- Lets an operator slide a 0.3 kg camera gimbal on and off a drone's belly by hand, and keeps it there in flight.
- Datum: the centre of the belly face. x runs rearward, y sideways.
- Belly: four M3 threads on a 45 mm square. Two screw heads, 5.7 mm across and 1.65 mm high, stand at x = 0, y = ±34. Beyond y = ±28 the belly reaches only from x = -14.5 to 14.5, and the space beside it is free to 15 mm above its face.
- Gimbal plate: 1.5 mm thick and 58 mm wide, entering from the rear. Home, its underside lies 5.5 mm below the belly and its front edge at x = -19. Its +y edge has a notch 2.3 mm deep from x = -11 to -5. Behind x = 36 it widens to 84 mm. In front, a tongue 13 mm wide runs on to x = -36.5, and on the plate's centre line a damper and a screw head stand up to 2 mm above it.
- Two leaf springs, 6.4 mm wide, sit under the rear screws and press the plate down with 6 N each.
- Hard landing: 30 N downward.
- Release: one thumb from the front, under 8 N.
- Outdoors, 150 a year.

The plate runs in two rails, on lips that reach 3 mm under its edges. The slot is 0.3 mm higher than the plate and flares over its last 3 mm, so it is easily found from behind.

I print the mount in PA12 powder. The catch can then be part of it, and 150 a year wouldn't pay for a mould with side slides.

The catch is a beam 3.5 mm thick and 5.3 mm high, with the thumb 46 mm from its root. Lifting the barb 2 mm takes about 4 N, taking 1,650 MPa for PA12, and the root sees 17 MPa. A stop limits the lift to 3.4 mm. The barb is undercut, so a jolt draws it in.

As the barb lifts it also swings forward. The slot's end therefore lies 1 mm beyond the plate's home position, which lets the barb drop in. To let go, the barb has to push the plate forward again. At a friction of 0.25, with 12 N under the leaf springs and 15 N on the lips, that takes 7 N, and brings the thumb's force to about 6 N.

A 2 mm lift swings the barb's tip forward by about 0.6 mm. The end of the rail in front of it therefore stands at x = -12, which leaves 1.45 mm. At x = -11, level with the front of the notch, it would leave only 0.45 mm, and the barb would jam there after about 1.4 mm.

Small ribs keep the leaf springs straight, and two recesses clear the belly's screw heads.

CAD program (CadQuery, mm):

```python
"""Payload mount. The gimbal's plate, here the damper plate, slides in from the rear, under two leaf springs and up to a stop, and a springy catch drops into its notch.
The origin lies 11 mm behind the centre of the belly face and 71.5 mm below it; z runs up"""

import cadquery as cq

M3_CLEAR = 3.4
WALL = 1.2
PLAY = 0.2  # between sintered pieces
ARM_H = 22
ROOT_SCREWS = (34, 60)
DECK_Z = 238.5
PAD_T = 2
PLATE_T = 1.5
BELLY_Z = -PAD_T - ARM_H - PLATE_T
PAYLOAD_HOLES = (22.5, 22.5)
TILT_X, TILT_Z = 11, 141.5
DAMPER_PLATE, DAMPER_PLATE_Z, MOUNT_MOUTH = (60, 58), 66, 24
MOUNT_TOP = DECK_Z + BELLY_Z - TILT_Z
SLIDE_PLAY, SLIDE_LIP, SLIDE_FLARE = 0.3, 3, 1.5
SLIDE_OVERRUN = 1  # up to the stop, so that the catch drops in: its barb swings forward as it lifts
PAYLOAD_CATCH, PAYLOAD_CATCH_T, PAYLOAD_NOTCH, PAYLOAD_BARB = (-42, 9), 3.5, (-22, -16), 2  # from its tab to its root
LEAF_W = 6.4
LEAF_ROOT = (-4, 3.5)


def block(x0, x1, y0, y1, z0, z1):
    """A box between its limits."""
    centre = ((x0 + x1) / 2, (y0 + y1) / 2, (z0 + z1) / 2)
    return cq.Workplane("XY", origin=centre).box(abs(x1 - x0), abs(y1 - y0), abs(z1 - z0))


def corners(half):
    return [(sx * half[0], sy * half[1]) for sx in (1, -1) for sy in (1, -1)]


MOUNT_SCREWS = [(x - TILT_X, y) for x, y in corners(PAYLOAD_HOLES)]

front, rim, mouth = -DAMPER_PLATE[0] / 2, DAMPER_PLATE[1] / 2, MOUNT_MOUTH
edge, seat, roof, under = rim + SLIDE_PLAY, DAMPER_PLATE_Z, DAMPER_PLATE_Z + PLATE_T + SLIDE_PLAY, MOUNT_TOP - PLATE_T
nose, side, low = MOUNT_SCREWS[-1][0] - 5, edge + 2, seat - 2
(tab, root), (first, last) = PAYLOAD_CATCH, PAYLOAD_NOTCH
inner, outer, high = side + 0.7, side + 0.7 + PAYLOAD_CATCH_T, under - 0.7

mount = block(nose, mouth, -side, side, under, MOUNT_TOP)
mount = mount.cut(block(nose + 6, mouth - 6, -17, 17, under, MOUNT_TOP).edges("|Z").fillet(6))
for s in (1, -1):
    mount = mount.union(block(front - 3, mouth, s * (rim - SLIDE_LIP), s * side, low, under))
    for e in (1, -1):  # ribs that keep the leaf straight
        y, x = s * PAYLOAD_HOLES[1] + e * (LEAF_W / 2 + PLAY), MOUNT_SCREWS[0][0]
        mount = mount.union(block(x - LEAF_ROOT[1], x - LEAF_ROOT[0], y, y + e * WALL, under - 0.5, under))

mount = mount.cut(block(front - SLIDE_OVERRUN, mouth, -edge, edge, seat, roof))
flare = [(mouth, seat - SLIDE_FLARE), (mouth - 3, seat), (mouth - 3, roof), (mouth, roof + SLIDE_FLARE)]
mount = mount.cut(cq.Workplane("XZ").polyline(flare).close().extrude(edge, both=True))

end = first - 1  # of the rail in front of the barb, which needs room to swing forward as it lifts
window = [(last + 1, under), (last + 1, low), (end, low), (end, seat - 0.8), (end - 2, seat), (end - 2, roof), (end, roof), (end, under)]
mount = mount.cut(cq.Workplane("XZ", origin=(0, rim - SLIDE_LIP, 0)).polyline(window).close().extrude(-side))

barb = [(first + 1.3, inner), (first + 0.45, rim - PAYLOAD_BARB), (first + 2, rim - PAYLOAD_BARB), (last + 0.5, rim + 0.6), (last + 0.5, inner)]
mount = (
    mount.union(block(root, root + 6, side, outer, low, MOUNT_TOP))
    .union(block(tab, root, inner, outer, low, high))  # the catch
    .union(block(tab, tab + 10, inner, outer, low, MOUNT_TOP + 5.5))  # its tab, for a thumb from the front
    .union(cq.Workplane("XY", origin=(0, 0, low)).polyline(barb).close().extrude(high - low))  # undercut, so that a jolt draws it in
    .union(block(first - 4, first + 2, side, outer + 5.2, under, MOUNT_TOP))  # stops the catch before it is overstrained
    .union(block(first - 4, first + 2, outer + 3.4, outer + 5.2, low + 1, under))
)

mount = mount.cut(cq.Workplane("XY", origin=(0, 0, under)).pushPoints(MOUNT_SCREWS).circle(M3_CLEAR / 2).extrude(PLATE_T))
mount = mount.cut(
    cq.Workplane("XY", origin=(0, 0, under - 0.5))
    .pushPoints([(-TILT_X, s * ROOT_SCREWS[0]) for s in (1, -1)])
    .circle(6.6 / 2)
    .extrude(3)
)  # clears the belly plate's screws

result = mount
```
